A small circuit board joins a stepper motor's winding ends to its cable. The insulator at the stator's rear end has to carry that board, besides keeping the coils off the steel. Positions are from the stack's rear face, with x across the axis and height measured rearward.

- Stack: 16 mm long, 42 wide, bore 26. Eight poles 3.4 mm wide, with slots from 14.1 mm radius out to an octagon 38 across flats and mouths of 1.4.
- Liners from the front fill the slots to 7.8 mm deep.
- Coils: from 15.3 to 17.9 mm radius, built up 2.2 mm; wire 0.35 mm.
- Board: 0.8 mm thick, with 1.4 mm holes at x = -19.2, 8.4 mm apart. It must clear the coils and let the winding ends pass under it.
- Motor cap: 6.5 mm of depth over the stack, but only 2.8 beyond x = -16.3, outside a notch 12.4 wide for the board, which runs out through the cap's side. Apart from the notch, the cap's hollow is an octagon 38.8 across flats at the stack, round a hub that is 27.2 thick at 3 mm height.
- Winding at up to 120 °C.
- The board must stay put without loose fasteners.
- Output: 3,000 a year.

Two posts, 2.2 mm thick and 4 high, hold the board 0.9 mm above the coil heads, which reach 3.1 mm. Each ends in a 1.2 mm peg that passes through the board and is melted into a head 2.2 mm across and 0.6 high. That needs a thermoplastic, and PA6-GF30 also stands the winding's heat. The heads end 5.4 mm above the stack, 1.1 short of the cap.

The rest is one moulding with the posts. A 0.9 mm cheek covers the poles' ends, and eight liners with 1 mm walls at the root reach 7.8 mm down the slots. They meet the front ones with 0.4 mm to spare, and lean 0.6° so that they leave the mould.

An inner ring 3 mm high keeps the coils off the cap's hub, and an outer rim holds their other side. The rim is only 2.5 mm high, which leaves 1.5 mm under the board for the winding ends.

CAD program (build123d, mm):

```python
"""Rear insulator. It has two posts, whose pegs are melted over the board."""

from math import cos, radians, sin, tan
from build123d import *

MOULD_DRAFT = 1
ROOM_R = 1.5
POLES = 8
POLE_W = 3.4
SHOE_BACK = 14.1
YOKE = 19
LINER_L, LINER_PLAY, LINER_INSET, LINER_DRAFT, LINER_R, LINER_MOUTH = 7.8, 0.1, 1.1, 0.6, 0.4, 2
CHEEK_T, CHEEK_AF, CHEEK_BORE = 0.9, 38, 28
RIM_H, HORN_H, HORN_T = 2.5, 3, 1
POST_X, POST_SPAN, POST_D, POST_H = -19.2, 8.4, 2.2, 4
PEG_D = 1.2
PEG_HEAD_D = 2.2
PEG_HEAD_H = 0.6
BOARD_T = 0.8
POLE_STEP = 360 / POLES
ON_FLOOR = (Align.CENTER, Align.CENTER, Align.MIN)


def both_sides(half):
    """A closed outline from its half on one side of the first axis."""
    return [*half, *[(u, -v) for u, v in reversed(half) if v]]


POST_AT = [(POST_X, -POST_SPAN / 2), (POST_X, POST_SPAN / 2)]


def slot_corners(inset=0):
    """A winding slot that lies along x, between two poles."""
    half = radians(POLE_STEP / 2)
    side, shoe, yoke = POLE_W / 2 + inset, SHOE_BACK + inset, YOKE - inset
    return both_sides([(shoe, side / cos(half) - shoe * tan(half)),
                       (yoke * cos(half) + side * sin(half), side * cos(half) - yoke * sin(half)),
                       (yoke / cos(half), 0)])


def slots(inset, radius):
    with BuildSketch() as sketch:
        with PolarLocations(0, POLES, POLE_STEP / 2):
            Polygon(*slot_corners(inset), align=None)
        fillet(sketch.vertices(), radius)
    return sketch.sketch


def slot_mouths(width):
    with BuildSketch() as sketch:
        with PolarLocations(SHOE_BACK, POLES, POLE_STEP / 2):
            Rectangle(POLE_W, width)
    return sketch.sketch


def slot_liner():
    with BuildPart() as liner:
        with BuildSketch() as section:
            Polygon(*slot_corners(LINER_PLAY), align=None)
            Polygon(*slot_corners(LINER_INSET), align=None, mode=Mode.SUBTRACT)
            fillet(section.vertices(), LINER_R)
            with Locations((SHOE_BACK, 0)):
                Rectangle(POLE_W, LINER_MOUTH, mode=Mode.SUBTRACT)
        extrude(amount=LINER_L, dir=(0, 0, 1))
        draft(liner.faces().filter_by(Plane.XY, reverse=True), Plane.XY, LINER_DRAFT)
    return liner.part


def insulator_body(rim):
    """z = 0 lies on the stack; the liners reach down its slots."""
    with BuildPart() as insulator:
        with BuildSketch() as outside:
            RegularPolygon(CHEEK_AF / 2, POLES, major_radius=False, rotation=POLE_STEP / 2)
            fillet(outside.vertices(), ROOM_R)
        extrude(amount=rim, taper=LINER_DRAFT)
        with BuildSketch(Plane.XY.offset(CHEEK_T)) as inside:
            RegularPolygon(YOKE - LINER_INSET, POLES, major_radius=False, rotation=POLE_STEP / 2)
            fillet(inside.vertices(), LINER_R)
        extrude(amount=rim, taper=-LINER_DRAFT, mode=Mode.SUBTRACT)
        Cylinder(CHEEK_BORE / 2 + HORN_T, HORN_H, align=ON_FLOOR)
        Hole(CHEEK_BORE / 2)
        extrude(slots(LINER_INSET, LINER_R), CHEEK_T, mode=Mode.SUBTRACT)
        with PolarLocations(0, POLES, POLE_STEP / 2):
            add(slot_liner(), rotation=(180, 0, 0))
        extrude(slot_mouths(LINER_MOUTH), HORN_H, mode=Mode.SUBTRACT)
    return insulator.part


staked = True

with BuildPart() as insulator:
    add(insulator_body(RIM_H))
    with BuildSketch():
        with Locations(*POST_AT):
            Circle(POST_D / 2)
    extrude(amount=POST_H, taper=MOULD_DRAFT)
    with Locations(*[(x, y, POST_H) for x, y in POST_AT]):
        if staked:
            Cylinder(PEG_D / 2, BOARD_T, align=ON_FLOOR)
            with Locations((0, 0, BOARD_T)):
                Cylinder(PEG_HEAD_D / 2, PEG_HEAD_H, align=ON_FLOOR)
        else:
            Cylinder(PEG_D / 2, BOARD_T + PEG_HEAD_H * (PEG_HEAD_D / PEG_D) ** 2, align=ON_FLOOR)

result = insulator.part
```
